When a technician tightens a fan tray's holding screw, its shoulder turns on this part under 1,500 N, and this part passes the load to a 1.2 mm galvanised steel arm with a 3.5 mm hole. The screw is 4 mm thick with a 3 mm tip that runs through here and on through the arm, and its shoulder must come to rest 6 mm in front of the arm; a spring, 5.8 mm outside and 4.8 mm inside, also rests here, has to stay centred and pushes toward the arm with 3 to 5 N. The arm's bend begins 3.8 mm from the axis; the air is at up to 60 °C, and 20,000 are needed a year.

The shoulder is only a ring between 3.1 and 4 mm, 5.0 mm², so it presses with 300 MPa while it turns. Soft steel would gall and dent. I take boron steel 23MnB4, which can be cold headed and then hardened to 38 HRC; a blackened, oiled surface lets the shoulder slide.

The arm is soft and must not see that pressure. A flange 7 mm across and 1.2 mm thick spreads the load over about 25 mm², or 60 MPa, and stays clear of the arm's bend.

The neck is 4.6 mm, which centres the spring with 0.1 mm a side, and the spring's end sits on the flange and holds the sleeve against the arm when the screw is undone. In the neck the load makes 165 MPa. The bore is 3.1 mm, just free of the tip, to keep the bearing ring as wide as possible.

CAD program (CadQuery, mm):

```python
"""Thrust sleeve. Hardened; it takes the screw's shoulder, spreads its load on the bracket, lengthens the stretched shank and centres the spring."""

import cadquery as cq

SLEEVE_D, SLEEVE_L, SLEEVE_BORE, SLEEVE_FLANGE, SLEEVE_T = 4.6, 6, 3.1, 7, 1.2


def turned(*points):
    """A solid of revolution about z from its (radius, z) outline."""
    return cq.Workplane("XZ").polyline(points).close().revolve(360, (0, 0, 0), (0, 1, 0))


def sleeve_outline():
    bore, r, flange = SLEEVE_BORE / 2, SLEEVE_D / 2, SLEEVE_FLANGE / 2
    return [(bore, 0), (flange - 0.2, 0), (flange, 0.2), (flange, SLEEVE_T), (r, SLEEVE_T), (r, SLEEVE_L - 0.2), (r - 0.2, SLEEVE_L), (bore, SLEEVE_L)]


result = turned(*sleeve_outline())
```
